A walking aid's waist belt closes in front with its outer end lapped over the inner one, and this part holds that end down and gives the wearer something to pull it open by. The belt is 80 mm high and 5 mm thick, faced with loop fabric, with a 10 mm binding along each edge of its outer face; measured from the outer end, the outer lap is straight for 12 mm and then curves at about 159 mm radius, while the inner lap lies 7 mm lower, straight for 20 mm beyond that end and then curved at about 85 mm. Of those 7 mm, 2 are a hook patch sewn under the outer lap, which grips the inner lap as well. It must open and close by hand many times a day over clothes, and 2,000 are needed a year.

The part must grip loop fabric on one lap and stay fixed to the other, so it is hook fabric, 1.5 mm thick, sewn to the outer lap. It is a flat shape, cut on a steel-rule die, and takes its curve from the belt.

The bindings leave 80 − 2 × 10 = 60 mm between them. The tab is 58 mm high, so it lies on the flat face and not on the tape.

It is about 98 mm long in four stretches. Some 42 mm lies on the outer lap for the seam. A short step with 5 mm bends carries it down the 7 mm to the inner lap. The next 27 mm lies on the loop face, which gives about 27 × 58 = 1,570 mm² of grip. The last 15 mm is for the wearer's fingers.

The free end has 6 mm corner radii, because a square corner catches on clothes and starts to peel. The sewn end stays square.

Hooks right to the free end would hold all of it down, and with the belt shut the wearer would have nothing to take hold of. So those last 15 mm have plain tape sewn over their hooks, cut to the same round corners, and lift freely from the loop face.

The model, in CadQuery:

```python
"""Belt tab, drawn bent as worn.

The origin is the middle of the free end; x runs along the tab, y toward the wearer and z up.
The belt's outer end comes 56 mm along the tab.
The walking aid's two leg units hang on the belt by brackets and clips. Where a front clip
holds the belt (CLIP_AT) sets the curve of the belt's front, and so the tab's.
"""

from math import acos, atan2, copysign, cos, degrees, radians, sin
import cadquery as cq

HIP_HALF_SPAN, HIP_HEIGHT = 166, 489.5
SPLAY = 4  # degrees by which a leg unit leans inward toward the knee
LEFT = -1
BEARING_W = 7
KEEPER_T = 1
SPACER_T = 1.5
BRACKET_T = 3
TIP = (104, 106)
CURL_R, CURL_WAY, CURL_START, CURL_ANGLE = 50, 20, 30, 30  # first bend of each bracket arm: toward the waist
WRAP_R, WRAP_START = 42, 45  # second bend: lays the arm's tip upright on the belt
CLIP_TURN = 35  # of the belt at a clip, from its direction at the front
CLIP_T = 1.5
CLIP_BITE = 0.3  # how far a clip presses into the binding
BELT_T = 5
BELT_SEAT = 34
BELT_NOSE = 10
BELT_FLAT = 12
BINDING_T = 1
HOOK_T = 2
TAB_H, TAB_T, TAB_HOLD, TAB_CORNER, TAB_KINK_R, TAB_KINK = 58, 1.5, 8, 6, 5, 45  # hold and kink in degrees
TAB_PULL = 15  # the free end, to pull by: plain tape, not drawn, is sewn over its hooks


def pos(x=0, y=0, z=0):
    return cq.Location((x, y, z))


def rot_y(angle):
    return cq.Location((0, 0, 0), (0, 1, 0), angle)


def rot_z(angle):
    return cq.Location((0, 0, 0), (0, 0, 1), angle)


def position(place):
    return cq.Vector(place.toTuple()[0])


def unit(hand):
    """A leg unit's frame. The left unit is the right one turned half round."""
    upright = cq.Location(cq.Plane(origin=(0, 0, 0), xDir=(0, 1, 0), normal=(1, 0, 0)))
    return pos(0, 0, HIP_HEIGHT) * rot_z(90 + 90 * hand) * pos(HIP_HALF_SPAN, 0, 0) * rot_y(SPLAY) * upright


def turned(place, vector):
    return position(place * pos(*vector)) - position(place)


def roll(way, start, radius, angle):
    """Where the flat beyond a rolled zone goes. The zone begins at start along way, and turns toward -z."""
    arc = pos(start, 0, -radius) * rot_y(angle) * pos(-start - radius * radians(angle), 0, radius)
    return rot_z(way) * arc * rot_z(-way)


def stations(path):
    """Frames along a strip's middle line. A step is a length, or (radius, degrees to the left)."""
    at, found = pos(), []
    for step in path:
        if isinstance(step, tuple):
            side = copysign(step[0], step[1])
            found.append([at * pos(0, side) * rot_z(step[1] * part) * pos(0, -side) for part in (0, 0.5, 1)])
        else:
            found.append([at, at * pos(step, 0)])
        at = found[-1][-1]
    return found


def end_of(path):
    return stations(path)[-1][-1]


def strip_section(path, thickness):
    """The edge view of a bent strip."""

    def beside(frame, side):
        point = position(frame * pos(0, side))
        return point.x, point.y

    out = stations(path)
    back = [frames[::-1] for frames in reversed(out)]
    section = cq.Workplane("XY").moveTo(*beside(out[0][0], thickness / 2))
    for frames in out:
        points = [beside(frame, thickness / 2) for frame in frames[1:]]
        section = section.threePointArc(*points) if len(points) == 2 else section.lineTo(*points[0])
    section = section.lineTo(*beside(back[0][0], -thickness / 2))
    for frames in back:
        points = [beside(frame, -thickness / 2) for frame in frames[1:]]
        section = section.threePointArc(*points) if len(points) == 2 else section.lineTo(*points[0])
    return section.close()


def jog(offset, radius, angle):
    """The steps that carry a strip so far to the left."""
    slope = (abs(offset) - 2 * radius * (1 - cos(radians(angle)))) / sin(radians(angle))
    return [(radius, copysign(angle, offset)), slope, (radius, -copysign(angle, offset))]


BEARING_Z = -KEEPER_T - BEARING_W
AXLE_FACE_Z = BEARING_Z - SPACER_T
BRACKET = pos(0, 0, AXLE_FACE_Z - BRACKET_T / 2)  # its middle plane, in the unit
CURL = (CURL_WAY, CURL_START, CURL_R, CURL_ANGLE)
_facing = turned((unit(LEFT) * roll(*CURL)).inverse, (sin(radians(CLIP_TURN)), cos(radians(CLIP_TURN)), 0))
WRAP = (degrees(atan2(_facing.y, _facing.x)), WRAP_START, WRAP_R, degrees(acos(_facing.z)))
_up = turned((unit(LEFT) * roll(*CURL) * roll(*WRAP)).inverse, (0, 0, 1))
TIP_FLAT = pos(*TIP) * rot_z(degrees(atan2(-_up.x, _up.y)))  # in the flat: x level, y upright as worn
_belt_middle = pos(0, 0, -BRACKET_T / 2 - CLIP_T + CLIP_BITE - BINDING_T - BELT_T / 2)
CLIP_AT = position(unit(LEFT) * BRACKET * roll(*CURL) * roll(*WRAP) * TIP_FLAT * _belt_middle)
_sin, _cos = sin(radians(CLIP_TURN)), cos(radians(CLIP_TURN))
FRONT_R = (CLIP_AT.x - BELT_SEAT / 2 * _cos) / _sin
LAP_STEP = BELT_T + HOOK_T
TUCK = CLIP_TURN - BELT_NOSE
TUCK_R = FRONT_R - LAP_STEP / (1 - cos(radians(TUCK)))
TUCK_FLAT = (FRONT_R - TUCK_R) * sin(radians(TUCK))
TAB_LIFT = (BELT_T + TAB_T) / 2
_step = jog(-LAP_STEP, TAB_KINK_R, TAB_KINK)
_hooked = [
    TAB_CORNER + 1,
    (TUCK_R + TAB_LIFT, TAB_HOLD + degrees(TAB_PULL / (TUCK_R + TAB_LIFT))),
    TUCK_FLAT - BELT_FLAT - position(end_of(_step)).x,
    *_step,
]
TAB_PATH = [*_hooked, BELT_FLAT, (FRONT_R + TAB_LIFT, BELT_NOSE), 2]
path = TAB_PATH
thickness = TAB_T
height = TAB_H
corner = TAB_CORNER

band = strip_section(path, thickness).extrude(height / 2, both=True)
band = band.faces("<X").edges("|Y").fillet(corner)

result = band
```
